- Holds the top plate of a robot's transport stand to the frame below it. Two brackets sit on each of the four sides.
- Datum: the line where the frame's outer face meets the level of the plate's top, at the bracket's middle.
- Frame: a vertical face 45 mm high, which begins 12 mm below the datum and has a recess 24 mm high and 1.5 mm deep along its middle. Two M5 rivet nuts sit in the recess, with their heads flush with the face, 15 mm either side of the middle and 34.5 mm below the datum.
- Plate: its edge is set back 3 mm from the frame's face. It has one M5 thread, 26 mm in from that face.
- The plate lies on 2 mm of rubber, so its height varies a little.
- Load: plate and robot weigh at most 120 kg. For a sudden stop allow 1 g sideways, shared by the four brackets along that direction: 0.3 kN each, parallel to the frame's face.
- Room: a neighbouring part begins 27 mm from the middle.
- Clean-room air, next to bare vacuum parts; no coating that can flake.
- 1,200 a year.

A folded angle reaches both faces with one bend. I cut it by laser from 2 mm stainless steel 304, which needs no coating, and tumble the edges.

It is 50 mm wide, so it keeps 2 mm from its neighbour. The load runs parallel to the frame's face, the way in which the vertical leg is stiff. But it enters at the plate's screw, 26 mm inside that leg, and so also twists it, with 0.3 kN x 26 mm = 7.8 N m. Steel 304 yields in shear at about 120 MPa, so a bare strip of 50 x 2 mm takes 120 x 50 x 2² / 3 = 8 N m. That is only just enough, though the frame's face behind the leg helps. Two screws 30 mm apart keep that leg from swinging, as it would on one; the twist pulls on one of them with 7.8 N m / 30 mm = 0.26 kN, which is little for an M5.

The holes in the vertical leg are upright slots, 5.5 x 20 mm. The lip can settle flat on the plate before the screws are tightened, with 2 mm of downward travel for rubber that yields. Fixed holes would either hold the lip off the plate or force the plate down.

The inside bend radius is 3 mm, equal to the plate's setback; a larger one would ride on the plate's edge. The lip is 36 mm long and has a plain 5.5 mm hole for the plate's screw.

The model, in build123d:

```python
"""Plate bracket."""

from build123d import *

BELOW = (Align.CENTER, Align.CENTER, Align.MAX)
SIDES = (-1, 1)
CLEAR = {3: 3.4, 4: 4.5, 5: 5.5, 6: 6.6, 8: 9}
FRAME_H = 550
PROFILE = 45
CASTOR_H = 70
BASE_T = 12
RUBBER_T = 2
TOP_T = 10
Z_BASE = CASTOR_H + BASE_T
Z_FRAME = Z_BASE + FRAME_H
Z_FLANGE = Z_FRAME + RUBBER_T + TOP_T
Z_HIGH_RAIL = Z_FRAME - PROFILE / 2
BRACKET_W, BRACKET_T, BRACKET_DROP, BRACKET_LIP, BRACKET_SCREW = 50, 2, 62, 36, 26
BRACKET_PITCH = 30
BRACKET_BEND = 3
BRACKET_SLOT = 20
SLOT_DROP = 5.5


def outline(points, plane=Plane.XY):
    """A closed outline; a third number rounds that corner."""
    with BuildSketch(plane) as sketch:
        area = sum(a[0] * b[1] - b[0] * a[1] for a, b in zip(points, points[1:] + points[:1]))
        Polygon(*[p[:2] for p in (points if area > 0 else points[::-1])], align=None)
        for u, v, radius in (p for p in points if len(p) == 3):
            fillet(sketch.vertices().sort_by_distance((u, v, 0))[0], radius)
    return sketch.sketch


def drill(places, d, depth):
    with Locations(*places):
        Cylinder(d / 2, depth, align=BELOW, mode=Mode.SUBTRACT)


t, r = BRACKET_T, BRACKET_BEND
with BuildPart() as bracket:
    angle = [(0, -BRACKET_DROP), (0, 0, r), (BRACKET_LIP, 0), (BRACKET_LIP, t), (-t, t, r + t), (-t, -BRACKET_DROP)]
    extrude(outline(angle, Plane.YZ), BRACKET_W / 2, both=True)
    with BuildSketch(Plane.XZ):
        with Locations(*[(i * BRACKET_PITCH / 2, Z_HIGH_RAIL - Z_FLANGE - SLOT_DROP) for i in SIDES]):
            SlotOverall(BRACKET_SLOT, CLEAR[5], rotation=90)
    extrude(amount=t, mode=Mode.SUBTRACT)
    drill([Pos(0, BRACKET_SCREW, t)], CLEAR[5], t)

result = bracket.part
```
